Two of these lugs hold the pivot of a tug's swinging tow hook. They also carry the cart's bar from below. All distances are from the pivot.

- The pivot pin is 12 mm in diameter.
- Each lug stands on a 6 mm steel plate whose face is 35 mm ahead. A notch in the plate, from 32 to 50 mm down, locates it.
- The cart's bar, up to 20 mm thick, lies level with the pivot, from 23 to 68 mm behind it. It arrives from behind and may come in low.
- The hook's curved cover turns round the pivot on an inside radius of 31 mm. It passes ahead of the pivot, down to about 2 mm below its level.
- A bar pulling at an angle loads the hook sideways with 238 N, 58 mm behind the pivot.
- Needed: 300 a year.

The whole job lies in the outline, so I cut the lug by laser from 8 mm S235 and weld the foot to the plate. The pivot holes of both lugs are reamed afterwards in one pass, because the tab's play and the weld's pull would put holes reamed earlier out of line for the pin.

The upper edge behind the pivot lies 10 mm down, which puts the centre of a 20 mm bar level with the pivot. It runs back to 70 mm and then slopes down to 18 mm at the tip, so a low bar rides up onto it.

Round the pivot the lug must stay inside the turning cover. Where the cover passes, its front edge is 27 mm out, which leaves 4 mm. Between this boss and the plate an 8 mm gap lets the cover's edge pass.

The foot is 62 mm high. If one lug took the whole side load, it would bend with 238 × 93 = 22 N m at the plate, or 22,000 / (62 × 8² / 6) = 33 MPa. A tab 5 mm long sits in the plate's notch and places the lug for welding.

The part in OpenSCAD (millimetres):

```openscad
// Hook lug.

$fn = 192;
eps = 0.01;

FUNNEL_Y = 955;
HOOK_Y = 996;
THROAT_Y = [23, 70];
THROAT_Z = [-10, 12];
HOOK_PIN_D = 12;
HOOK_LUG_T = 8;
// the boss's front, rear and top; heights of foot and tab
LUG_BOSS = [-27, 12, 14];
LUG_FOOT = [-76, -14];
LUG_TAB = [-50, -32];
CLEVIS_T = 6;
HOOK_WALL = FUNNEL_Y - HOOK_Y;

function xy(p) = [p[0], p[1]];
function unit(v) = v / norm(v);

// The arc of radius r that rounds the corner p between its neighbours a and b.
function arc(a, p, b, r) =
    let (
        u = unit(a - p),
        v = unit(b - p),
        half = acos(u * v) / 2,
        centre = p + unit(u + v) * r / sin(half),
        start = p + u * r / tan(half) - centre,
        from = atan2(start[1], start[0]),
        sweep = (180 - 2 * half) * sign(cross(v, u)),
        n = ceil($fn * abs(sweep) / 360)
    )
    [for (i = [0:n]) centre + r * [cos(from + sweep * i / n), sin(from + sweep * i / n)]];

// A closed outline of [x, y] or [x, y, corner radius].
module outline(points) {
    n = len(points);
    polygon([
        for (i = [0:n - 1])
            let (p = points[i])
            each len(p) > 2
                ? arc(xy(points[(i + n - 1) % n]), xy(p), xy(points[(i + 1) % n]), p[2])
                : [p]
    ]);
}

CLEVIS_FACE = HOOK_WALL + CLEVIS_T;

foot = CLEVIS_FACE;
front = LUG_BOSS[0];
rear = LUG_BOSS[1];
top = LUG_BOSS[2];
seat = THROAT_Z[0];
tab = [[foot, LUG_TAB[0]], [HOOK_WALL + 1, LUG_TAB[0]], [HOOK_WALL + 1, LUG_TAB[1]], [foot, LUG_TAB[1]]];
boss = [[foot, LUG_FOOT[1]], [front, LUG_FOOT[1], 2], [front, top, top], [rear, top, rear]];

module lug() {
    difference() {
        linear_extrude(HOOK_LUG_T)
            outline([
                [foot, LUG_FOOT[0]],
                each tab,
                each boss,
                [rear, seat, 4],
                [THROAT_Y[1], seat, 10],
                [86, -18, 3],
                [86, -26, 3],
                [rear, -36, 40]
            ]);
        translate([0, 0, -eps])
            cylinder(d = HOOK_PIN_D, h = HOOK_LUG_T + 2 * eps);
    }
}

lug();
```
